The hollow arm of a robot has a round opening through which its cables are laid. The opening must be closed afterwards, with the cable conduit still passing through its middle. The cables are already connected at both ends, and are not to be unplugged for this.

Measured from the opening's centre:
- Opening 224 mm across, with a flat milled rim out to 260 mm.
- Six M6 threads, 10 mm deep, equally spaced on a 242 mm circle.
- The conduit sits in a split rubber grommet, made for a 66 mm hole in plate up to 4 mm thick.

The cover carries only the grommet and the conduit's light pull. It faces workshop dust and splashes. Fitters take it off to reach the cables. 400 robots a year, each with one such opening.

Cables that stay connected mean that the cover has to close round the conduit from both sides. So it is a disc split across its middle, and one half serves for both sides.

Each half is laser-cut from 4 mm S235, the most the grommet takes, and powder-coated. The outside is 260 mm, flush with the rim. The 66 mm hole becomes a half round in the straight edge, and the two halves grip the grommet between them.

The straight edge is set back by 0.2 mm, which leaves a seam of 0.4 mm. Powder coat builds up on both edges, and without the seam the halves could meet before their holes line up. The seam is not sealed, so fine dust and some splashed water can get through.

Three 6.6 mm holes take the M6 screws. One is in the middle of the arc and two are 60° to either side, so each half is held by itself while the other is off.

CAD program (FreeCAD, mm):

```python
"""Lower hatch."""

import math
import FreeCAD as App
import Part
from FreeCAD import Vector


def polar(r, angle):
    return r * math.cos(math.radians(angle)), r * math.sin(math.radians(angle))


def circle_of(pcd, count, start=0.0):
    return tuple(polar(pcd / 2, start + 360 * k / count) for k in range(count))


CLEAR = {3: 3.4, 4: 4.5, 5: 5.5, 6: 6.6, 8: 9, 10: 11, 12: 13.5, 16: 17.5, 20: 22}
HATCH_D = (224, 152)
HATCH_RIM = 18
HATCH_T = 4
GLAND_HOLE = 66
HATCH_SEAM = 0.4  # the gap between the two halves; each gives up half of it
HATCH_SCREWS = [circle_of(d + HATCH_RIM, 6) for d in HATCH_D]


def gland_plate(d, screws):
    """One half of a round plate."""
    x = HATCH_SEAM / 2
    r_out, r_in = d / 2, GLAND_HOLE / 2
    y_out = math.sqrt(r_out**2 - x**2)
    y_in = math.sqrt(r_in**2 - x**2)
    blank = Part.Wire([
        Part.Arc(Vector(x, -y_out, 0), Vector(r_out, 0, 0), Vector(x, y_out, 0)).toShape(),
        Part.LineSegment(Vector(x, y_out, 0), Vector(x, y_in, 0)).toShape(),
        Part.Arc(Vector(x, y_in, 0), Vector(r_in, 0, 0), Vector(x, -y_in, 0)).toShape(),
        Part.LineSegment(Vector(x, -y_in, 0), Vector(x, -y_out, 0)).toShape(),
    ])
    plate = Part.Face(blank).extrude(Vector(0, 0, HATCH_T))
    holes = [
        Part.makeCylinder(CLEAR[6] / 2, HATCH_T + 2, Vector(sx, sy, -1))
        for sx, sy in screws
        if sx > 0
    ]
    return plate.cut(holes)


hatch = gland_plate(HATCH_D[0] + 2 * HATCH_RIM, HATCH_SCREWS[0])

result = hatch
Part.show(result)
```
